A depth camera looks out of a robot's head through an opening 116 mm wide and 44 high with 5 mm corners, centred 884 mm above the floor, and it needs a pane that hides it from guests but not its view. The wall round the opening is a black PC moulding, nearly upright, with an inner radius of about 162 mm. Inside that wall a lamp strip begins at height 912.9, and an ultrasonic sensor reaches up to 853.5. The pane gets wiped daily and touched by curious hands. Plan on 2,000 a year.

The pane goes in from behind and is bonded, so no frame or screw shows. It follows the inner face of the wall, which keeps the glue line even all round; a flat pane would touch only along its upright edges.

I mould it in dark, clear PC. That is the same plastic as the wall, so both grow alike with heat, and it does not shatter under a knock. A thickness of 2 mm all over gives the camera an even layer to look through. Bare PC is soft, though: daily wiping would scratch it and haze the camera's view. So the front gets a scratch-resistant hard coat of 5 to 10 µm, masked off where the glue goes, because glue holds poorly on such a coat.

The size follows from the neighbours. At the sides there is room, and the pane overlaps the wall by 7 mm. Above and below it overlaps by only 3 mm, so it runs from height 859 to 909, clear of the sensor and the lamp strip. Together, measured along the curve, the overlaps give about 1,460 mm² of bond.

The model, in CadQuery:

```python
"""Window."""

import math
import cadquery as cq

HEAD_WALL = 3
BAND_PROFILE = [(166.5, 755), (164.8, 914.5)]
WINDOW_W, WINDOW_H, WINDOW_Z = 116, 44, 884
PANE_T = 2

# the pane follows the straight, slightly conical wall of the band
(r0, z0), (r1, z1) = BAND_PROFILE
slant = math.hypot(r1 - r0, z1 - z0) / (z1 - z0)
outer = HEAD_WALL * slant
inner = (HEAD_WALL + PANE_T) * slant

band = (
    cq.Workplane("XZ")
    .polyline([(r0 - inner, z0), (r0 - outer, z0), (r1 - outer, z1), (r1 - inner, z1)])
    .close()
    .revolve(360, (0, 0), (0, 1))
)

# a rounded rectangle that runs through the front of the skin
front_prism = (
    cq.Workplane("XZ", origin=(0, -100, WINDOW_Z))
    .rect(WINDOW_W + 14, WINDOW_H + 6)
    .extrude(180)
    .edges("|Y")
    .fillet(6)
)

pane = band.intersect(front_prism)  # its front is hard-coated, except where it is glued

result = pane
```
